At each end of a duct robot's brush shaft, worn bristle rings must come off with one screw. This part carries the rings and joins them to the shaft. Datum: the shaft's shoulder, measured outward.

- Shaft: 9 mm seat, 38 mm long, from a shoulder of 11.9 mm with a 0.3 mm chamfer; 3 mm key, 16 long, from 5 to 21 mm; M4 thread in its end.
- Rings, in order outward: bore 28 and width 32; bore 24 and width 14; bore 24 and width 8. Their cores are 46 mm across, and each bore has a flat 10.1 mm from the axis.
- The first ring starts at 4 mm. A cap with a 16.8 mm pilot, 4 long, closes the stack at 58 mm.
- Torque up to 1.25 N m; screw tension about 2.5 kN.
- 240 a year.

The rings slide on from the outer end, so the hub is stepped: 27.9 mm for the first ring, then 23.9 mm for the other two. A 46 mm flange, 4 mm thick, backs the whole core. The larger step ends 0.5 mm short of its ring, so the next ring presses on the ring and not on the step.

One flat, milled 10 mm from the axis along both steps, drives all three rings. The keyway is broached on the opposite side, where the wall is full. With all the torque on one hub, the key sees 278 N on about 16 mm², or 17 MPa.

The 9 mm bore is reamed over 39 mm, 1 mm longer than the seat, so the screw draws the hub against the shoulder. On about 25 mm² that makes 100 MPa, which 6061 bears. The outer 19 mm is opened to 17 mm for the cap's pilot, leaving 1.5 mm behind the flat.

The part in FreeCAD (millimetres):

```python
"""Brush hub. Keyed to the shaft; its flat drives the bristle rings."""

import math
import FreeCAD as App
import Part
from FreeCAD import Vector

EDGE = 0.4  # lead-in on turned corners
HUB_SEAT = 9
SHOULDER_EDGE = 0.3
SHAFT_KEYS = [(-53, 3, 16, 2.7), (17.5, 4, 10, 3.5), (53, 3, 16, 2.7)]  # DIN 6885: place, width, length, floor from the axis
LONG_RING = (28, 32)
CORE_RING = (24, 14)
CORNER_RING = (CORE_RING[0], 8)
BRUSH_HUB_OUT = [(46, 4), (LONG_RING[0] - 0.1, LONG_RING[1] - 0.5), (CORE_RING[0] - 0.1, CORE_RING[1] + CORNER_RING[1] + 0.5)]  # the long ring goes on first
BRUSH_HUB_IN, BRUSH_HUB_FLAT, BRUSH_KEYWAY = [(HUB_SEAT, 39), (17, 19)], 10, HUB_SEAT / 2 + 1.4


def length(steps):
    return sum(long for _, long in steps)


def contour(steps, inside=False, edge=EDGE):
    """The (radius, z) corners of a row of (diameter, length) steps, with a lead-in on each corner that stands out."""
    sign, points, z = -1 if inside else 1, [], 0
    for k, (d, long) in enumerate(steps):
        falls = [sign * (d - steps[j][0]) / 2 if 0 <= j < len(steps) else math.inf for j in (k - 1, k + 1)]
        a, b = (edge if fall >= 2 * edge and long > 3 * edge else 0 for fall in falls)
        points += [(d / 2 - sign * a, z)] + [(d / 2, z + a)] * bool(a) + [(d / 2, z + long - b)] * bool(b) + [(d / 2 - sign * b, z + long)]
        z += long
    return points


def half_section(outside, inside=None, edge=EDGE):
    """The face that a turned piece is revolved from."""
    bore = contour(inside, True, edge) if inside else [(0, 0), (0, length(outside))]
    points = [Vector(r, 0, z) for r, z in contour(outside, edge=edge) + bore[::-1]]
    return Part.Face(Part.makePolygon(points + points[:1]))


(d, flange), barrel = BRUSH_HUB_OUT[0], length(BRUSH_HUB_OUT[1:])
hub = half_section(BRUSH_HUB_OUT, BRUSH_HUB_IN, SHOULDER_EDGE).revolve(Vector(0, 0, 0), Vector(0, 0, 1), 360)
key_width = SHAFT_KEYS[0][1]
keyway = Part.makeBox(BRUSH_KEYWAY, key_width, BRUSH_HUB_IN[0][1], Vector(0, -key_width / 2, 0))
flat = Part.makeBox(d, d, barrel, Vector(-BRUSH_HUB_FLAT - d, -d / 2, flange))
hub = hub.cut(keyway).cut(flat).removeSplitter()

result = hub
Part.show(result)
```
